A diffraction grating turns on an upright spindle, and this part holds the spindle's bearings on the optical bench. Any wobble shows as a wavelength error.

Heights are from the bench's top, on the spindle's axis.

- Bench: M3 threads on a 17.5 mm radius at 90°, 210° and 330°; a 14 mm clearance hole on the axis.
- Bearings: two, 8 x 16 x 5. The lower one starts at 2 mm, the upper one ends at 26 mm, and a 14 mm spacer keeps their outer rings apart.
- Spindle: 8 mm, with a shoulder on the upper bearing. A 12 mm retaining clip sits just under the lower bearing.
- Above: an arm sweeps round at 28 mm.

A spring pulls the arm sideways with up to 9 N, 40 mm up; a pusher holds against it with up to 6 N, 32 mm up. The spindle turns slowly through 46°, in a dark, dry box. 1,200 a year.

Both bearings must share one axis, so the housing is turned from aluminium bar with a single 16.02 mm bore, cut from the top in one setting. The 0.02 mm leaves a film for retaining compound, which takes up the play.

The bearings' centres are 19 mm apart. Spring and pusher put (9 x 35.5 - 6 x 27.5) / 19 = 8 N on the upper one, which is light for its size.

A 2 mm lip at the foot stops the lower bearing. Its 14 mm opening clears the 12 mm clip. The body is 24 mm across, leaving a 4 mm wall, and ends at 26 mm, 2 mm under the arm.

The flange is 44 mm across and 4 mm thick. With the screws on a 17.5 mm radius, their 5.5 mm heads clear the body by almost 3 mm. The outside is black anodised, as it stands among the optics.

CAD program (build123d, mm):

```python
"""Spindle housing."""

from build123d import *

HOUSING_H = 26
HOUSING_SCREWS = [p.position for p in PolarLocations(17.5, 3, 90)]
CUT = Mode.SUBTRACT
UP = (Align.CENTER, Align.CENTER, Align.MIN)
FLIP = Rot(180, 0, 0)


def spots(points, z=0, on=(Location(),), flip=False):
    """Places at points, at height z, in each of the frames."""
    return [frame * Pos(*tuple(p)[:2], z) * (FLIP if flip else Pos()) for frame in on for p in points]


def disc(d, z0, z1, points=((0, 0),), mode=Mode.ADD):
    with Locations(*spots(points, z0)):
        Cylinder(d / 2, z1 - z0, align=UP, mode=mode)


def turned(*profile):
    """A solid of revolution about z from (radius, z) corners."""
    with BuildPart() as part:
        with BuildSketch(Plane.XZ):
            Polygon(*profile, align=None)
        revolve(axis=Axis.Z)
    return part.part


with BuildPart() as housing:  # seat for two 688 bearings
    add(turned((7, 0), (22, 0), (22, 4), (12, 4), (12, HOUSING_H), (8.01, HOUSING_H), (8.01, 2), (7, 2)))
    disc(3.4, 0, 4, HOUSING_SCREWS, CUT)

result = housing.part
```
